A glue valve for thick silicone opens when this part is pushed down 4 mm, and must shut and draw back about 10 microlitres as it returns. Heights are from the top edge of the seat, a PTFE lip seal for a 4 mm shaft that reaches 2 mm down and touches the shaft over its top 0.8 mm: a guide with a 4 mm bore lies from 7 to 15 mm up, a second such seal from 72 to 74 mm, and a coupling with a 4 mm bore and an M3 set screw grips the part from 101 to 107 mm when shut, where a cylinder's rod begins. Below the seat is a 6 mm throat that ends 9 mm below the datum in a 2 mm outlet; glue stands at up to 6 bar between the seals and must not push the valve open, and the yearly need is 400.

Both seals run on the same 3.96 mm diameter, so the glue's pressure pushes equally up and down. The needle is a spool: a plug at the bottom, a waist, then the long shank.

- **Opening.** The waist is 2.2 mm thick and lies 2 to 5 mm above the seat's edge when shut. Pushed down 4 mm, it spans the whole seal and opens 8.5 mm², against 3.1 mm² at the outlet.
- **Drawing back.** The plug's upper edge stops 0.48 mm above the seat. It travels 0.5 to 1.3 mm after meeting the lip, and at 12.3 mm² that draws back 6 to 16 microlitres.
- **Sparing the lips.** Both ends of the waist taper at 30 degrees, and the tip has a 0.8 mm lead.
- **Length.** At 110.5 mm it meets the rod inside the coupling and clears the throat's floor by 1.5 mm when open.

It is made from 420 stainless wire. Plug and waist are turned; then it is hardened, and ground where the seals run.

CAD program (CadQuery, mm):

```python
"""Needle, drawn shut: z = 0 lies 18 mm above the top edge of the seat, and z points up."""

import math
import cadquery as cq

NEEDLE_D = 3.96
NEEDLE_END = -21.5
NEEDLE_TOP = 89
WAIST_D, WAIST_Z, TAPER_ANGLE, NEEDLE_LEAD = 2.2, (-16, -13), 30, 0.8
TAPER_L = (NEEDLE_D - WAIST_D) / 2 / math.tan(math.radians(TAPER_ANGLE))


def turned(profile):
    """Revolves (diameter, z) points about z."""
    points = [(d / 2, z) for d, z in profile]
    return cq.Workplane("XZ").polyline(points).close().revolve(360, (0, 0), (0, 1))


low, high = WAIST_Z
needle = turned([(0, NEEDLE_END), (NEEDLE_D - NEEDLE_LEAD, NEEDLE_END), (NEEDLE_D, NEEDLE_END + NEEDLE_LEAD), (NEEDLE_D, low - TAPER_L), (WAIST_D, low),
                 (WAIST_D, high), (NEEDLE_D, high + TAPER_L), (NEEDLE_D, NEEDLE_TOP), (0, NEEDLE_TOP)])

result = needle
```
